This is the pressure tube of an air cylinder, in which a piston with 80 mm polyurethane lip seals runs at up to 0.5 m/s. Measure from either end face; both ends are alike.

The two end covers bear on the tube's faces, 145 mm apart, and clamp it with 28 kN, about 43 kN at 80 °C. Their spigots are 79.9 mm in diameter and reach 7 mm in. Each carries a 2 mm O-ring on a 76.8 mm groove floor, between 2.5 and 5.2 mm from the face. Four 9 mm rods pass outside on a 72 mm square. A switch clamped to one of them must sense a magnet in the piston.

Pressure is 10 bar, 15 on test. The air is damp and the grease has to last. We need 20,000 a year.

A switch outside has to sense the magnet, which rules out magnetic steel. The barrel is 6063-T6 aluminium, sawn from precision-drawn tube, faced, honed and hard anodised to give the seals a hard running face.

With 86 mm outside the wall is 3 mm. At 15 bar the hoop stress is 1.5 x 80 / (2 x 3) = 20 MPa. The rods' inner sides are 46.4 mm from the axis, so 3.4 mm stays free beside the tube.

Each mouth opens at 20° over 2 mm, to 81.5 mm. That admits the O-ring, which stands at about 80.8 mm before it is squeezed, and the cone ends 0.5 mm before the O-ring's groove. The end face left is 2.3 mm wide, or 598 mm². Hot, it carries 43,000 / 598 = 72 MPa, which this alloy bears.

The model, in FreeCAD:

```python
"""Barrel."""

from math import radians, tan

import FreeCAD as App
import Part
from FreeCAD import Vector

BORE, STROKE = 80, 100
BODY_L = 128 + STROKE  # the whole cylinder, between its mounting faces
HEAD_H = 9.5
LUG_H = 32
BARREL_D = 86
BARREL_LEAD, BARREL_LEAD_ANGLE = 2, 20


def lean(length, angle):
    return length * tan(radians(angle))


BARREL_L = BODY_L - 2 * (LUG_H + HEAD_H)


def half_section(*points):
    """A closed profile through (diameter, z) points, to revolve about the z axis."""
    corners = [Vector(d / 2, 0, z) for d, z in points]
    return Part.Face(Part.makePolygon(corners + corners[:1]))


mouth = BORE + 2 * lean(BARREL_LEAD, BARREL_LEAD_ANGLE)
barrel = half_section(
    (mouth, 0),
    (BARREL_D, 0),
    (BARREL_D, BARREL_L),
    (mouth, BARREL_L),
    (BORE, BARREL_L - BARREL_LEAD),
    (BORE, BARREL_LEAD),
).revolve(Vector(0, 0, 0), Vector(0, 0, 1), 360)

result = barrel
Part.show(result)
```
